- Job: hold one planet gear and its roller bearing on a carrier plate, overhung from one side.
- Datum: the plate's back face (z = 0), on the axis of the hole.
- Plate: 30 mm thick, tempered steel, hole 44 H6 with a 1 mm chamfer at the back. A hub stands on the back, 34.5 mm from the hole's axis.
- Bearing inner ring: bore 36 mm, 44 mm outside, 34 mm wide, with 1.6 mm corner radii. It slides on from the front, sits from z = 33 to 67 and must be held both ways.
- Load: 21.6 kN sideways at z = 50 as a rare shock, 8.1 kN lasting, from either side.
- Surroundings: gear oil at up to 90 °C.
- A repair shop must be able to replace the pin.
- Quantity: 12,000 a year.

A press fit holds the pin without play and still lets a repair shop push it out. The shank is 44.08 mm, ground to u6, with a 2 mm lead-in. It goes in from the back until the 50 × 4 mm head meets the plate.

The shank stands 3 mm proud of the plate, and this pad supports the inner ring at z = 33. Above it, the 35.98 mm seat gives the ring a slip fit. The 1.5 mm fillet at its foot clears the ring's 1.6 mm corner. A groove at z = 67, 34 mm across and 1.85 mm wide, takes a DIN 471 circlip.

Bending is greatest at the foot of the seat: 21,600 N × 17 mm / 4,570 mm³ = 80 MPa nominal, which is low for hardened steel.

The pin is turned from 16MnCr5 bar and carburised. Shank, seat and shoulders are then ground in one holding, so that they run true to each other.

The part in CadQuery (millimetres):

```python
"""Pin."""

import cadquery as cq

EDGE = 0.5  # broken edges
PLATE_T = 30
PIN_HOLE = 44  # ground to H6
PIN_D, PIN_CHAMFER = 35.98, 0.8  # bearing seat, ground to 36 g6
PIN_L, PIN_FILLET, PAD_H = 40, 1.5, 3
SHANK_D, SHANK_LEAD = PIN_HOLE + 0.08, 2  # press fit, ground to u6
HEAD_D, HEAD_H, HEAD_FILLET = 50, 4, 1
SHANK_L = PLATE_T + PAD_H
PLANET_W = 34
PIN_CLIP = {"groove": 34, "groove_w": 1.85, "t": 1.75, "band": 4, "neck": 1.8, "lug": 4.8, "eye": 2.5, "lug_at": (13, 23, 28, 36)}


def rims(part, d, *heights):
    """The round edges of diameter d at these heights."""
    return part.edges("%CIRCLE").filter(
        lambda e: abs(e.radius() - d / 2) < 0.001 and any(abs(e.Center().z - z) < 0.001 for z in heights))


top = SHANK_L + PIN_L
pin = (
    cq.Workplane("XZ")
    .polyline([(0, -HEAD_H), (HEAD_D / 2, -HEAD_H), (HEAD_D / 2, 0), (SHANK_D / 2, 0), (SHANK_D / 2, SHANK_L - SHANK_LEAD),
               (SHANK_D / 2 - EDGE, SHANK_L), (PIN_D / 2, SHANK_L), (PIN_D / 2, top), (0, top)])
    .close()
    .revolve(360, (0, 0, 0), (0, 1, 0))
)
groove = (
    cq.Workplane("XY", origin=(0, 0, SHANK_L + PLANET_W))
    .circle(PIN_D)
    .circle(PIN_CLIP["groove"] / 2)
    .extrude(PIN_CLIP["groove_w"])
)
pin = pin.cut(groove)
pin = rims(pin, SHANK_D, 0).fillet(HEAD_FILLET)
pin = rims(pin, PIN_D, SHANK_L).fillet(PIN_FILLET)
pin = rims(pin, PIN_D, top).chamfer(PIN_CHAMFER)
pin = rims(pin, HEAD_D, -HEAD_H).chamfer(EDGE)

result = pin
```
